Please design the former on which a 380 VA transformer's coil is wound. It then slides over the core's centre leg, whose middle is the datum.

The leg is 44.4 mm wide and 50 mm deep. The windows beside it are 22.2 mm wide and 66.6 mm long. The windings are 56 mm long, with 3 mm of tape at each end, and build up 16.5 mm thick all round. The innermost wire is 0.63 mm.

Resin is poured through the windows afterwards. Cover ribs stand 1.7 mm in from the outer legs, and the resin needs 2 mm of free width beside them.

Six leads leave at one end, beside one 44.4 mm wide face of the leg, within 21 mm either side of the middle. At that end and face a plastic tongue, 30 x 2.2 mm, is pushed 41.5 mm in between leg and former.

The windings may reach 105 °C and are tested at 2,000 V to the core. We build 20,000 a year.

The former must insulate the coil from the core and still leave the resin a way through. It is moulded in PA6-GF30, which is tough enough for winding and holds its shape at 105 °C.

It is 66 mm high in the 66.6 mm window. The flanges leave 62 mm between them, for 56 mm of winding and two 3 mm margins. They measure 81 x 91 mm, just covering the 16.5 mm build, so 3.9 mm stays free to each outer leg and 2.2 mm beside the cover ribs.

The bore tapers from both ends to a waist 0.4 mm larger than the leg, so two slides can draw out of it. A 2.2 mm deep groove takes the tongue. A matching groove opposite keeps that wall at 1.6 mm at the waist and 1.3 mm at the ends, where it would otherwise be 3.8 and 3.5 mm thick.

The tube's corners have a 2 mm radius, so the wire is not kinked. One flange has a 44 mm gap on the lead side, through which all six leads pass.

CAD program (build123d, mm):

```python
"""Bobbin."""

from math import radians, tan
from build123d import *

DRAFT = 0.5
PLAY = 0.2
SIDES = (-1, 1)
LEG = 22.2
STACK = 50
BOBBIN_H, FLANGE_T, TUBE_W, TUBE_L, TUBE_R, LEAD_GAP = 66, 2, 48, 58, 2, 44
LAYERS = {"Inner primary": 3.9, "Inner barrier": 0.5, "Secondary": 7.2, "Outer barrier": 0.5, "Outer primary": 3.9, "Coil wrap": 0.5}
BUILD = sum(LAYERS.values())
TONGUE_W = 30
TONGUE_T = 2.2


def about(middle, length):
    return middle - length / 2, middle + length / 2


def drafted(width, ys, z0, z1, xs=(0,)):
    """Blocks at each x, full size at z0 and drafted toward z1: ribs when added, pockets when subtracted."""
    with BuildPart() as blocks:
        for x in xs:
            with BuildSketch(Plane((x, sum(ys) / 2, z0), x_dir=(1, 0, 0), z_dir=(0, 0, z1 - z0))):
                Rectangle(width, ys[1] - ys[0])
            extrude(amount=abs(z1 - z0), taper=DRAFT)
    return blocks.part


def cut(shape):
    add(shape, mode=Mode.SUBTRACT)


def bobbin_bore(end):
    """Half of the bore: 0.4 wider and deeper than the core's leg at its waist, with a groove for the plastic tongue and a matching one opposite."""
    ease = 2 * PLAY + BOBBIN_H * tan(radians(DRAFT))
    with BuildPart() as bore:
        add(drafted(2 * LEG + ease, about(0, STACK + ease), end * BOBBIN_H / 2, 0))
        add(drafted(TONGUE_W + ease, about(0, STACK + 2 * TONGUE_T + ease), end * BOBBIN_H / 2, 0))
    return bore.part


with BuildPart() as bobbin:
    with BuildSketch(Plane.XZ):
        Rectangle(TUBE_W, BOBBIN_H - FLANGE_T)
    extrude(amount=TUBE_L / 2, both=True, taper=DRAFT)
    fillet([e for e in bobbin.edges().filter_by(Axis.Z) if abs(e.center().Y) > TUBE_R], TUBE_R)
    with BuildPart() as flange:
        with BuildSketch(Plane.XY.offset(-BOBBIN_H / 2)):
            RectangleRounded(TUBE_W + 2 * BUILD, TUBE_L + 2 * BUILD, TUBE_R + BUILD)
        extrude(amount=FLANGE_T)
        with BuildSketch(Plane.XZ), Locations((0, (FLANGE_T - BOBBIN_H) / 2)):
            Rectangle(2 * TUBE_W, FLANGE_T)
        extrude(amount=TUBE_L, taper=DRAFT, mode=Mode.INTERSECT)
        mirror(about=Plane.XZ)
    mirror(flange.part, Plane.XY)
    with BuildSketch(Plane.XZ.offset(-TUBE_L / 2 - BUILD)), Locations((0, BOBBIN_H / 2)):  # way out for the leads
        Rectangle(LEAD_GAP, 3 * FLANGE_T)
    extrude(amount=BUILD, taper=DRAFT, mode=Mode.SUBTRACT)
    cut([bobbin_bore(end) for end in SIDES])

result = bobbin.part
```
